- Frame of a 200 mm linear axis, bolted to a machine bed; 400 a year, other lengths later.
- Datum: underside, centreline, motor end. End plates stand 604 apart, each with M5 screws at x ±94, heights 8 and 37.5.
- Two size 20 rails, 580 long, at x ±60, seated at height 34, ten M5 each, every 60 from y 32. Their blocks run 4.6 above the seat.
- Two screw supports, 96 wide, seated at height 16. M8 at x ±40, y 31, 85, 558, 594; 6 mm dowels at x ±40, y 58 and 576.
- Bed: M8 bolts at x ±80, y 54, 254, 454, 554; 8 mm pins at x -40, y 154 and 504.
- Carriage wings pass at height 70, out to x ±101.
- End stops push 10 kN along the axis, 79 above the support seats.
- Outside: slot 5 nuts, 4 mm round sensors and 3 mm leads, adjustable along the length.

The section is constant and 400 pieces use 242 m a year, so this is a hollow 6063-T6 extrusion; only seats and holes are milled. Other lengths need another saw cut and other hole places, but no new die.

Each rail lies against a shoulder 3.5 high, which stays 1.1 under the blocks. Under the seat 12 mm of metal remains above the hollow for the M5 threads. The strips for the supports are solid between the hollows where the M8 screws pull, because the stop load tips the supports.

The bed bolts sit in gutters at height 14. The plinth is cut back to a 17 mm circle at each one, so a washer lies flat.

The side walls rise to 68, 2 below the wings. They carry two T-slots and two round slots a side, 4.2 across with 2.8 mouths: a sensor slides in from the end, and a soft lead can be pressed in anywhere.

The part in FreeCAD (millimetres):

```python
"""Base.

x runs from the centreline and z up from the underside. y = 0 is the outer face of the motor end plate, 8 before the base's motor end: take 8 off each y here to get the brief's.
"""

import math
import FreeCAD as App
import Part
from FreeCAD import Vector

WIDTH = 202
STROKE = 200
LENGTH = STROKE + 420
PLATE = 8  # end plates
HOME_Y = 240  # middle of the carriage at the motor end of its stroke
OVERRUN = 15
SIDE = WIDTH / 2
LEAD_IN = 0.5  # chamfer of seats, pilots and dowel holes
PITCH = {2: 0.4, 2.5: 0.45, 3: 0.5, 4: 0.7, 5: 0.8, 6: 1, 8: 1.25}
TAP_DRILL = {3: 2.5, 4: 3.3, 5: 4.2, 6: 5, 8: 6.8}
CLEARANCE = {2: 2.4, 3: 3.4, 4: 4.5, 5: 5.5, 6: 6.6, 8: 9}
DRILL_POINT = 140
DOWEL_D, DOWEL_L = 6, 16  # ISO 2338, half in each piece
LOCATING_D = 8  # H7 holes for the user's dowels, in wings and base
BASE_ENDS = (PLATE, LENGTH - PLATE)
WALL_Z = 68
WALL_STEPS = [(96.5, WALL_Z), (93.7, 66.7), (93.7, 62), (92.7, 61.7), (90, 57), (88.5, 56.5)]  # inside of the wall, from its crest down
GUTTER_Z = 14  # milled seat of the mounting screws
FLOOR_Z = 16  # two milled strips that carry the screw supports
STRIP_X = 21
WEB_Z = 15  # the floor between the strips
PLINTH_X = (49, 73)
RAIL_Z = 34
SHOULDER = 3.5  # the rails' datum edge
SKIN = 4  # under all hollows, and over and between the middle two
DUCT_X, DUCT_Z, DUCT_TOE = (52, 68), 22, (47, 12)  # hollow under each rail
SLOT_Z = (17.5, 48)  # T-slots for slot 5 nuts
SLOT_MOUTH, SLOT_LIP, SLOT_WIDE, SLOT_DEEP = 5.2, 1.8, 9, 6.3
C_SLOT_X, C_SLOT_Z = SIDE - 3.3, (27, 59)  # the lower right one holds the home sensor's lead, the upper two the limit sensors and theirs
C_SLOT_D, C_SLOT_MOUTH = 4.2, 2.8  # the 4 mm round slot of cylinder sensors
MOUNT_HOLES = [(s * 80, y) for s in (-1, 1) for y in (62, 262, 462, LENGTH - 58)]  # for M8
WASHER_ROOM = 17  # down the plinth at each of them, for an ISO 7089 washer
BASE_LOCATING, BASE_LOCATING_DEEP = [(-40, 162), (-40, 512)], 10
END_SCREWS = [(s * 94, z) for s in (-1, 1) for z in (8, 37.5)]  # M5
END_THREAD = 15
RAIL_X = 60
RAIL_W = 20
RAIL_PITCH = 60
RAIL_COUNT = 10
RAIL_HOLES_Y = [(k - (RAIL_COUNT - 1) / 2) * RAIL_PITCH for k in range(RAIL_COUNT)]
RAIL_SCREWS = [(s * RAIL_X, LENGTH / 2 + y) for s in (-1, 1) for y in RAIL_HOLES_Y]
CARRIAGE_L = 200
BAY_L = 28
MOTOR_Y = 13  # where the screw support at the motor end begins; its holes are counted from there
BUMPER_L = 30
STOP_REACH = CARRIAGE_L / 2 - BAY_L + OVERRUN + BUMPER_L  # from the carriage's middle, at an end of its stroke, to the support
SUPPORT_SCREW_X = 40
HOUSING_SCREWS = [(s * SUPPORT_SCREW_X, y) for s in (-1, 1) for y in (26, 80)]  # M8
HOUSING_DOWELS = [(s * SUPPORT_SCREW_X, 53) for s in (-1, 1)]
FAR_Y = HOME_Y + STROKE + STOP_REACH
FAR_L = 54
FAR_SCREWS = [(s * SUPPORT_SCREW_X, FAR_L / 2 + j * 18) for s in (-1, 1) for j in (-1, 1)]  # M8
FAR_DOWELS = [(s * SUPPORT_SCREW_X, FAR_L / 2) for s in (-1, 1)]
BASE_M8 = [(x, MOTOR_Y + y) for x, y in HOUSING_SCREWS] + [(x, FAR_Y + y) for x, y in FAR_SCREWS]
BASE_DOWELS = [(x, MOTOR_Y + y) for x, y in HOUSING_DOWELS] + [(x, FAR_Y + y) for x, y in FAR_DOWELS]


def on_top(spots, z):
    return [App.Placement(Vector(x, y, z), App.Rotation()) for x, y in spots]


def on_bottom(spots, z):
    return [App.Placement(Vector(x, y, z), App.Rotation(Vector(1, 0, 0), 180)) for x, y in spots]


def on_front(spots, y):
    """On a face that looks toward the motor; spots are x and z."""
    return [App.Placement(Vector(x, y, z), App.Rotation(Vector(1, 0, 0), 90)) for x, z in spots]


def on_back(spots, y):
    return [App.Placement(Vector(x, y, z), App.Rotation(Vector(1, 0, 0), -90)) for x, z in spots]


def placed(body, places):
    return [body.transformed(place.toMatrix()) for place in places]


def both_sides(right):
    """Corners (x, z, radius) of a symmetric outline, from those of its right half."""
    return right + [(-x, z, r) for x, z, r in reversed(right)]


def outline(corners):
    """A face through corners (x, z, radius), given anticlockwise."""
    points = [Vector(x, 0, z) for x, z, r in corners]
    bends = []
    for i, corner in enumerate(corners):
        here, radius = points[i], corner[2]
        back = (points[i - 1] - here).normalize()
        ahead = (points[(i + 1) % len(points)] - here).normalize()
        half = back.getAngle(ahead) / 2
        trim = radius / math.tan(half)
        middle = here + (back + ahead).normalize() * (radius / math.sin(half) - radius)
        bends.append((here + back * trim, middle, here + ahead * trim, radius))
    edges = []
    for i, (start, middle, end, radius) in enumerate(bends):
        if radius:
            edges.append(Part.Arc(start, middle, end).toShape())
        edges.append(Part.LineSegment(end, bends[(i + 1) % len(bends)][0]).toShape())
    return Part.Face(Part.Wire(edges))


def turned(profile):
    """A round body from its half section: radius, and place along z."""
    points = [Vector(r, 0, z) for r, z in profile]
    return Part.Face(Part.makePolygon(points + points[:1])).revolve(Vector(0, 0, 0), Vector(0, 0, 1), 360)


def drill_point(d):
    return d / 2 / math.tan(math.radians(DRILL_POINT / 2))


def drill_depth(thread, depth):
    return depth + 3 * PITCH[thread]


def tapped(thread, depth):
    """The room of a blind tapped hole, with the drilled end under its thread."""
    core, deep = TAP_DRILL[thread], drill_depth(thread, depth)
    return turned([(0, 0), (0, -deep - drill_point(core)), (core / 2, -deep), (core / 2, -depth), (thread / 2, -depth), (thread / 2, 0)])


def reamed(d, depth):
    """The room of a blind H7 hole with its lead-in."""
    core, deep = d - 0.2, depth + 1
    return turned([(0, 0), (0, -deep - drill_point(core)), (core / 2, -deep), (core / 2, -depth), (d / 2, -depth), (d / 2, -LEAD_IN), (d / 2 + LEAD_IN, 0)])


def t_slot(z):
    mouth, wide, lip, floor = SLOT_MOUTH / 2, SLOT_WIDE / 2, SIDE - SLOT_LIP, SIDE - SLOT_DEEP
    lower = [(SIDE, -mouth), (lip, -mouth), (lip, -wide), (floor + 1.5, -wide), (floor, 1.5 - wide)]
    return [(x, z + v, 0.4) for x, v in lower] + [(x, z - v, 0.4) for x, v in reversed(lower)]


def c_slot(s, z):
    """The round slot and its mouth; s is the side, -1 or 1."""
    radius, mouth = C_SLOT_D / 2, C_SLOT_MOUTH / 2
    x = s * C_SLOT_X
    neck, outside = x + s * math.sqrt(radius**2 - mouth**2), x + s * 2 * C_SLOT_D
    low, high = Vector(neck, 0, z - mouth), Vector(neck, 0, z + mouth)
    arc = Part.Arc(low, Vector(x - s * radius, 0, z), high).toShape()
    lips = Part.makePolygon([high, Vector(outside, 0, z + mouth), Vector(outside, 0, z - mouth), low])
    return Part.Face(Part.Wire([arc] + lips.Edges))


def base_section():
    datum = RAIL_X + RAIL_W / 2
    right = [(SIDE, 0, 0), *t_slot(SLOT_Z[0]), *t_slot(SLOT_Z[1]), (SIDE, WALL_Z, 0.8),
             *[(x, z, 0.4) for x, z in WALL_STEPS], (WALL_STEPS[-1][0], GUTTER_Z, 0), (PLINTH_X[1], GUTTER_Z, 0),
             (PLINTH_X[1], RAIL_Z + SHOULDER, 0.4), (datum, RAIL_Z + SHOULDER, 0), (datum, RAIL_Z, 0),
             (PLINTH_X[0], RAIL_Z, 0), (PLINTH_X[0], FLOOR_Z, 0), (STRIP_X + 1, FLOOR_Z, 0), (STRIP_X, WEB_Z, 0.4)]
    duct = [(DUCT_TOE[0], SKIN, 1), (DUCT_X[1], SKIN, 2), (DUCT_X[1], DUCT_Z, 2), (DUCT_X[0], DUCT_Z, 2), (DUCT_X[0], DUCT_TOE[1], 1), (*DUCT_TOE, 1)]
    middle = [(SKIN / 2, SKIN, 2), (STRIP_X, SKIN, 2), (STRIP_X, WEB_Z - SKIN, 2), (SKIN / 2, WEB_Z - SKIN, 2)]
    hollows = []
    for hollow in (duct, middle):
        hollows += [outline(hollow), outline(both_sides(hollow)[len(hollow):])]
    slots = [c_slot(s, z) for s in (-1, 1) for z in C_SLOT_Z]
    return outline(both_sides(right)).cut(hollows + slots).Faces[0]


near, far = BASE_ENDS
base = base_section().translated(Vector(0, near, 0)).extrude(Vector(0, far - near, 0))

# lips of the round slots
lips = [e for e in base.Edges
        if e.Length > LENGTH / 2 and abs(e.CenterOfMass.x) > C_SLOT_X
        and any(abs(abs(e.CenterOfMass.z - z) - C_SLOT_MOUTH / 2) < 1e-4 for z in C_SLOT_Z)]
base = base.makeFillet(0.4, lips)

holes = [Part.makeCylinder(5 / 2, RAIL_Z - DUCT_Z, Vector(x, y, DUCT_Z)) for x, y in RAIL_SCREWS]
for d, spots in ((CLEARANCE[8], MOUNT_HOLES), (8, BASE_M8)):
    holes += [Part.makeCylinder(d / 2, FLOOR_Z, Vector(x, y, 0)) for x, y in spots]
holes += placed(reamed(DOWEL_D, DOWEL_L / 2), on_top(BASE_DOWELS, FLOOR_Z))
holes += placed(reamed(LOCATING_D, BASE_LOCATING_DEEP), on_bottom(BASE_LOCATING, 0))

room_h = RAIL_Z + SHOULDER - GUTTER_Z
plinths = Part.makeBox(2 * PLINTH_X[1] + 2, LENGTH, room_h, Vector(-PLINTH_X[1] - 1, 0, GUTTER_Z))
holes += [Part.makeCylinder(WASHER_ROOM / 2, room_h, Vector(x, y, GUTTER_Z)).common(plinths) for x, y in MOUNT_HOLES]

holes += placed(tapped(5, END_THREAD), on_front(END_SCREWS, near) + on_back(END_SCREWS, far))

result = base.cut(holes).removeSplitter()
Part.show(result)
```
